Two of these sit at the ends of a gripper's fingers and lift round steel flanges, 90 mm across with an 8 mm rim, 0.7 kg, wet with cutting oil. Friction can't be trusted to hold them.

The fingers point down and close from both sides. Each finger's axis is 46 mm from the gripper's middle when shut and 53 when open. Each plastic finger ends in a flat face, 19 mm across, with a hole 5.4 across and 15 deep. The hole has a flat, 2 mm from its axis, on the side away from the flange.

The flanges lie in a tray, and the tips dip beside them into slots 14 mm wide that end 62 mm from the middle. Each finger presses with up to 70 N. The flange must centre itself. We need 50 a year.

To lift without friction, the tip needs a ledge under the rim. It is turned from 303 stainless, which cuts cleanly and stands cutting oil, and is 15 long. Its lip is 8 mm across, so it has 3 mm a side in the slot.

A side cutter sinks a hollow of 20 mm radius, 3.5 deep and 8.4 high, for the 8 mm rim. The flange's own radius is 45, so it touches only the hollow's two edges, and these must centre it sideways. On a tip that is 8 mm across all the way up, they would lie 7.8 mm apart: 3.9 / 45 is a slope of 0.09, and oiled steel sticks at up to about 0.15. So the tip has a head 19 mm across, like the finger's face. Its edges lie 18 mm apart, and their slope of 9 / 45 = 0.2 is still 8 / 45 = 0.18 for a flange that is 1 mm off, enough to bring it in against its drag on the tray. The head ends 1 mm above the lip, which keeps it at least 0.6 above the tray, and its front is milled flush with the lip's, to pass the rim. Below is a 2 mm lip that reaches 2.2 mm under the rim. With the fingers open it clears the flange by 4.

The shank is 5 across and 14 long. It is glued in, with 0.2 mm all round. Its flat, 0.7 deep, turns the hollow toward the work, but that play lets it stray by up to 16 degrees, so the glue must set while the tips hold a flange that is centred under the gripper. 70 N at mid-rim, 8.8 mm out, gives 616 N mm and about 63 MPa in the flattened shank. A flange that is off sideways meets one edge first, 9.1 mm aside, and twists the shank with about 640 N mm, which is 1.2 MPa in the glue.

CAD program (FreeCAD, mm):

```python
"""Finger tip."""

import FreeCAD as App
import Part
from FreeCAD import Vector

TIP_D = 8
TIP_L = 15
TIP_HEAD = (19, 12)  # diameter and length; it ends 1 above the lip, to stay clear of the tray
TIP_SHANK, TIP_FLAT = (5, 14), 0.7
TIP_SEAT, TIP_LIP = (40, 8.4, 3.5), 2  # hollow for a rim of 8: diameter, height and depth


def section(*corners):
    """Half a section to be revolved about z. A corner is radius, height and, if it has one, its chamfer."""
    points = []
    for k, (r, z, *size) in enumerate(corners):
        here = Vector(r, 0, z)
        if size:
            for i in (k - 1, k + 1):
                other = corners[i % len(corners)]
                along = Vector(other[0], 0, other[1]) - here
                points.append(here + along * (size[0] / along.Length))
        else:
            points.append(here)
    return Part.Face(Part.makePolygon(points + points[:1]))


def block(x, y, z):
    """A block between the given limits."""
    return Part.makeBox(x[1] - x[0], y[1] - y[0], z[1] - z[0], Vector(x[0], y[0], z[0]))


def about(size, middle=0):
    return middle - size / 2, middle + size / 2


def make_finger_tip(milled=True):
    """The two edges of its hollow centre a round part, and its lip reaches under the rim.
    z = 0 is the finger's end face, and z runs down from there in use; the flange lies toward -y."""
    (shank, deep), (d, high, sunk), (wide, long), r = TIP_SHANK, TIP_SEAT, TIP_HEAD, TIP_D / 2
    profile = section((0, -deep), (shank / 2, -deep, 0.4), (shank / 2, 0), (wide / 2, 0), (wide / 2, long), (r, long), (r, TIP_L, 1), (0, TIP_L))
    part = profile.revolve(Vector(0, 0, 0), Vector(0, 0, 1), 360)
    if milled:
        part = part.cut(block(about(TIP_D), (shank / 2 - TIP_FLAT, r), (-deep, 0)))
        part = part.cut(Part.makeCylinder(d / 2, high, Vector(0, sunk - r - d / 2, TIP_L - TIP_LIP - high)))
        part = part.cut(block(about(wide), (-wide, -r), (0, long)))  # the head's front, flush with the lip's
    return part.removeSplitter()


result = make_finger_tip()
Part.show(result)
```
